Design the front half of the housing round a drone's two cameras. It tilts about a cross axis, from 30° up to 100° down, and must keep drizzle out.

Datum: the head's centre, on the tilt axis; x to the left and z up, looking forward. The rear half meets yours in the plane of the axis. Its outline there is 88 wide and 96 high, with corners cut 22 x 24 mm. It has M3 inserts at x ±33.5, z ±27.5 and carries 1.5 mm sealing cords, which pass inside the screws from one side's foam ring to the other's. The day lens, 27 mm across, ends 41 mm forward at x 13; the thermal one, 21 mm, ends 33 forward at x -19. Flat windows are bought: 36 x 2 mm at x 14, 26 x 2 at x -19, and two of 5 x 2 at -5, 19 and -6, -18.

On the axis come in a 28 mm motor at +x and a 10 mm shaft at -x, each in a 2 mm foam ring squeezed to 1.4, at x 34 to 39.5 and -40.4 to -44. Between them the cameras' frame, 28 mm high, reaches 14 mm forward from x -40 to 33.5. The yoke's arms come from behind, start at x ±46.5 and are 3 mm thick and 20 mm wide. Round the axis they end in eyes 37 mm across, under covers 54 mm wide inside. With the power off, the head mustn't wind up its cable. Fifty a year.

Fifty thin, faceted shells full of seats call for powder printing, not a mould. The part is PA12, 1.6 mm thick near the joint and 1.2 to 2.7 mm in the slanting walls behind the face, and painted with its bonding faces masked.

The face lies 46 mm forward and is 4 mm thick, so its inside is 1 mm ahead of the day lens. Each window is glued into a seat 2.5 mm deep and lies 0.5 mm below the surface, away from knocks. The openings are 4 mm smaller than the two large windows: 32 and 22 mm, both wider than the lenses. But the thermal lens ends 10.5 mm behind its opening's front edge, with 0.5 mm to spare all round, so rays that slant by more than 3° don't reach all of its 21 mm, and the picture's edges can lose light. An 8 mm spacer behind that camera brings its lens as far forward as the day lens, and takes the limit to 11°. Between the two large seats 1.6 mm of wall is left.

At the joint a rim 4 mm deep presses on the cords and takes the four screws. Their heads go down 6.2 mm wells. From 24 mm forward the wells open into the slanted facets, at full width from 27 mm on, because a closed well would leave a paper-thin edge there.

Half-round seats at the sides grip the foam rings. On the shaft's side a 5 mm peg stands out 5 mm and meets the yoke's arm before the cable can wind up.

The part in FreeCAD (millimetres):

```python
"""Head front. It looks along -y, and the joint is y = 0."""

import math
import FreeCAD as App
import Part
from FreeCAD import Vector

PLUS_X, MINUS_X, PLUS_Y, MINUS_Y = Vector(1, 0, 0), Vector(-1, 0, 0), Vector(0, 1, 0), Vector(0, -1, 0)
SIDES = (1, -1)
CLEARANCE = {2.5: 2.9, 3: 3.4, 4: 4.5, 5: 5.5, 6: 6.4}
SCRIBE_W = 0.9
INSERT_HOLE = 7
TILT_MOTOR = (28, 13, 6, 17)
YOKE_HALF = 46.5
HEAD = [(-46, 38, 29, 15, 18), (-22, 44, 48, 22, 24), (22, 44, 48, 22, 24), (44, 30, 27, 12, 14)]  # y, half width, half height, chamfer across and up
HEAD_WALL = 1.6
FACE_T = 4
HEAD_SCREW = (33.5, 27.5)
HEAD_RIM = 3.6
HEAD_RIM_T = 4
CORD_Z = 21.5
HEAD_WELL, HEAD_WELL_MOUTH = 6.2, -27  # from this y on, the screws' wells are open to the facet at full width, so that their rims keep a wall
FACE_NOTCH = (17, -21.5, 6, 3.5)
TILT_BACKSTOP = (-19, 14)  # y and z of a peg that meets the yoke, so that the head can't wind up its cable when the power is off
WINDOW_SEAT, SENSOR_WINDOW_D, SENSOR_WINDOWS = 2.5, 5, [(-5, 19), (-6, -18)]
WINDOWS = {"Day window": (14, 36), "Thermal window": (-19, 26)}  # x, diameter
FRAME_RIGHT = YOKE_HALF - TILT_MOTOR[1]
BEARING_6800 = (10, 12.9, 19, 5)
FOAM_SQUEEZED = 1.4
TILT_SEALS = {  # rings of foam round what turns with the head: bore, and x of both ends
    "Tilt motor seal": (TILT_MOTOR[0], FRAME_RIGHT + 0.5, FRAME_RIGHT + 6), "Tilt shaft seal": (BEARING_6800[0], HEAD_RIM - HEAD[1][1], -HEAD[1][1])}


def outline(corners, y):
    """A face across y through (x, z, radius) corners, each rounded with its own radius."""
    points, edges, ends = [Vector(u, y, v) for u, v, _ in corners], [], []
    for k, (_, _, radius) in enumerate(corners):
        here = points[k]
        back, on = (points[k - 1] - here).normalize(), (points[(k + 1) % len(points)] - here).normalize()
        half = math.acos(back.dot(on)) / 2
        ends.append((here + back * (radius / math.tan(half)), here + (back + on).normalize() * (radius / math.sin(half) - radius), here + on * (radius / math.tan(half))))
    for k, (start, middle, end) in enumerate(ends):
        edges.append(Part.Arc(start, middle, end).toShape())
        edges.append(Part.LineSegment(end, ends[(k + 1) % len(ends)][0]).toShape())
    return Part.Face(Part.Wire(edges))


def inset(corners, wall):
    """The corners of a convex outline, moved inward by a wall."""
    points, moved = [Vector(u, v, 0) for u, v, _ in corners], []
    for k, (_, _, radius) in enumerate(corners):
        back, on = (points[k - 1] - points[k]).normalize(), (points[(k + 1) % len(points)] - points[k]).normalize()
        p = points[k] + (back + on).normalize() * (wall / math.sin(math.acos(back.dot(on)) / 2))
        moved.append((p.x, p.y, max(radius - wall, 0.5)))
    return moved


def both(half):
    """The corners of one half, and their mirror images across u = 0."""
    return [*half, *((-u, v, radius) for u, v, radius in reversed(half))]


def oblong(width, height, radius):
    return both([(width / 2, -height / 2, radius), (width / 2, height / 2, radius)])


def corners_of(x, y):
    return [(sx * x, sy * y) for sx in SIDES for sy in SIDES]


def rod(at, way, diameter, length):
    return Part.makeCylinder(diameter / 2, length, Vector(*at), way)


def block(x, y, z):
    """A box between the limits x, y and z."""
    return Part.makeBox(x[1] - x[0], y[1] - y[0], z[1] - z[0], Vector(x[0], y[0], z[0]))


def octagon(half, high, across, up, radius):
    return both([(half - across, -high, radius), (half, up - high, radius), (half, high - up, radius), (half - across, high, radius)])


def loft(faces):
    return Part.makeLoft([f.OuterWire for f in faces], True, True)


HEAD_SCREWS = corners_of(*HEAD_SCREW)


def head_shell():
    ends, (_, half, high, across, _) = (FACE_T, HEAD_WALL, -HEAD_WALL / 2, -HEAD_WALL), HEAD[1]
    roof, waist = half - across - 1 - HEAD_RIM / 2, CORD_Z - HEAD_RIM / 2
    thick = (-HEAD_RIM_T, HEAD_RIM_T)

    rim = block((-half, half), thick, (-high, high))
    rim = rim.cut(block((HEAD_RIM - half, TILT_SEALS["Tilt motor seal"][1]), thick, (-waist, waist)))
    rim = rim.cut(outline(oblong(2 * roof, 2 * (high - HEAD_RIM), 1.5), -HEAD_RIM_T).extrude(PLUS_Y * (2 * HEAD_RIM_T)))
    for bore, start, end in TILT_SEALS.values():
        rim = rim.fuse(rod((start, 0, 0), Vector(end - start, 0, 0), bore + 2 * (FOAM_SQUEEZED + 2), half - abs(start)))
    rim = rim.removeSplitter()

    room = loft([outline(inset(octagon(*row[1:], 5), HEAD_WALL * (1.4 if k in (0, 3) else 1) - 2 * (k == 0) - (k == 3)), row[0] + end) for k, (row, end) in enumerate(zip(HEAD, ends))])
    room = room.cut(rim)
    for x, z in HEAD_SCREWS:
        room = room.cut(rod((x, INSERT_HOLE + 2, z), MINUS_Y, 9, 60))

    shell = loft([outline(octagon(*row[1:], 5), row[0]) for row in HEAD])
    shell = shell.cut(room)
    for bore, start, end in TILT_SEALS.values():
        shell = shell.cut(rod((start, 0, 0), Vector(end - start, 0, 0), bore + 2 * FOAM_SQUEEZED, abs(end - start)))
    return shell.cut(rod((FRAME_RIGHT, 0, 0), PLUS_X, TILT_MOTOR[0] + 1.5, half))


face, (notch, top, width, height), (*_, across, up) = HEAD[0][0], FACE_NOTCH, HEAD[1]
front = head_shell().common(block((-60, 60), (-60, 0), (-60, 60)))
front = front.fuse(rod((1 - HEAD[1][1], *TILT_BACKSTOP), MINUS_X, 5, 6)).removeSplitter()

depth = PLUS_Y * 0.8
ring = outline(inset(octagon(*HEAD[0][1:], 6), 1.6), face).extrude(depth)
ring = ring.cut(outline(inset(octagon(*HEAD[0][1:], 6), 3), face).extrude(depth))
mark = block((-notch, notch), (face, face + 0.8), (top - SCRIBE_W, top))
for side in SIDES:
    mark = mark.fuse(outline([(side * notch - width / 2, top, 0.4), (side * notch, top - height, 0.4), (side * notch + width / 2, top, 0.4)], face).extrude(depth))
front = front.cut(ring).cut(mark.removeSplitter())

for x, diameter in WINDOWS.values():
    front = front.cut(rod((x, face, 0), PLUS_Y, diameter + 0.4, WINDOW_SEAT))
    front = front.cut(rod((x, face, 0), PLUS_Y, diameter - 4, FACE_T + 1))
for x, z in SENSOR_WINDOWS:
    front = front.cut(rod((x, face, z), PLUS_Y, SENSOR_WINDOW_D + 0.4, WINDOW_SEAT))
    front = front.cut(rod((x, face, z), PLUS_Y, SENSOR_WINDOW_D - 2, FACE_T + 1))
for x, z in HEAD_SCREWS:
    front = front.cut(rod((x, 0, z), MINUS_Y, CLEARANCE[3], HEAD_RIM_T))
    front = front.cut(rod((x, -HEAD_RIM_T, z), MINUS_Y, HEAD_WELL, 60))
    out = Vector(math.copysign(up, x), 0, math.copysign(across, z)).normalize()
    aside, along = out.cross(PLUS_Y) * (HEAD_WELL / 2), PLUS_Y * (HEAD_WELL / 2)
    near, far = Vector(x, HEAD_WELL_MOUTH, z), Vector(x, face, z)
    slot = Part.Wire([
        Part.LineSegment(near + aside, far + aside).toShape(),
        Part.Arc(far + aside, far - along, far - aside).toShape(),
        Part.LineSegment(far - aside, near - aside).toShape(),
        Part.Arc(near - aside, near + along, near + aside).toShape(),
    ])
    front = front.cut(Part.Face(slot).extrude(out * HEAD_WELL))

result = front.removeSplitter()
Part.show(result)
```
